The carrier is the moving frame of a microplate shaker. An eccentric drives it round a 3 mm circle at up to 1500 rpm (37 m/s²), and four cranks bear its weight from below.

Origin: centre of the main bearing, in its lower face.

- Main bearing 6803 (17 x 26 x 5) at the origin. Crank bearings 696 (6 x 15 x 5) at x ±123.5, y ±45, lower faces also at z 0. Positions within 0.05 mm.
- Platform posts above, at x ±123.5, y ±62.5, with M4 studs 6 mm long.
- Two springs pull down with 20 N each at x ±123.5, y 0, on M4 anchors with 6 mm of thread.
- An M4 earth screw near x -70, y 7, from below.
- A balance weight of radius 56 turns above z 8. A 31 mm hub turns 2 mm below z 0.
- The housing leaves 160 mm to each side, 75 mm to front and rear.

Every gram here has to be balanced. 1,500 a year.

Five bearings must sit in exact positions on a frame that is as light as possible. I use 6.35 mm aluminium 6061-T6: a laser-cut blank, then all five seats milled from below in one set-up, so their spacing doesn't depend on re-clamping.

**Outline.** A 24 mm beam joins two 22 mm rails, with a 40 mm boss round the main bearing. A full rectangle of 269 x 147 mm would add about 0.47 kg, and 0.47 x 37 = 17 N to balance. The rails leave 3.5 mm beside each crank bearing. A spring bends its rail with 20 x 90 / 4 = 450 N·mm, under 4 MPa at the anchor hole.

**Thickness.** It holds seats 5 mm deep and a 1.35 mm lip above them, takes the 6 mm threads in full, and stays 1.65 mm below the balance weight.

**Seats.** The lips bear on the outer rings, so the table rests on the cranks through them. M4 holes 10.6 mm either side of each crank bearing's axis take screws whose heads lap its outer ring and stop it dropping out.

CAD program (build123d, mm):

```python
"""Carrier. The bearings go in from below, against a lip that bears on their outer rings."""

from build123d import *

MAIN_BEARING, IDLER_BEARING = (17, 26, 5), (6, 15, 5)  # 6803 and 696, clearance C3: bore, outside, width
PRESS = 0.01
MAIN_PRESS = 0.015
IDLER_Y = 45
SEAT_BORE = 12.5
KEEPER_SCREWS = 21.2  # between the two screws at each crank bearing, whose heads lap its outer ring
CARRIER_T, RAIL_W, BEAM_W, BOSS_D, CARRIER_R, MAIN_LIP = 6.35, 22, 24, 40, 8, 23.5
POST_X = 123.5
POST_Y = 62.5
STRAP_HOLE = (-70, 7)


def corners(x, y):
    return [(i * x, j * y) for j in (-1, 1) for i in (-1, 1)]


POSTS, IDLERS = corners(POST_X, POST_Y), corners(POST_X, IDLER_Y)
KEEPERS = [(x, y + i * KEEPER_SCREWS / 2) for x, y in IDLERS for i in (-1, 1)]
ANCHORS = [(i * POST_X, 0) for i in (-1, 1)]


def carrier_blank():
    with BuildSketch() as blank:
        Rectangle(2 * POST_X, BEAM_W)
        Circle(BOSS_D / 2)
        with GridLocations(2 * POST_X, 0, 2, 1):
            SlotCenterToCenter(2 * POST_Y, RAIL_W, rotation=90)
        fillet(blank.vertices().filter_by_position(Axis.Y, -BEAM_W, BEAM_W), CARRIER_R)
    return blank.sketch


blank = carrier_blank()
with BuildPart() as carrier:
    extrude(blank, CARRIER_T)
    with Locations(Plane.XY.reverse()):
        CounterBoreHole(MAIN_LIP / 2, (MAIN_BEARING[1] - MAIN_PRESS) / 2, MAIN_BEARING[2])
        with Locations(IDLERS):
            CounterBoreHole(SEAT_BORE / 2, (IDLER_BEARING[1] - PRESS) / 2, IDLER_BEARING[2])
    mouths = carrier.faces().sort_by(Axis.Z)[0].inner_wires().edges()
    chamfer(mouths, 0.3)
    with Locations(*POSTS, *KEEPERS, *ANCHORS, STRAP_HOLE):
        Hole(2)

result = carrier.part
```
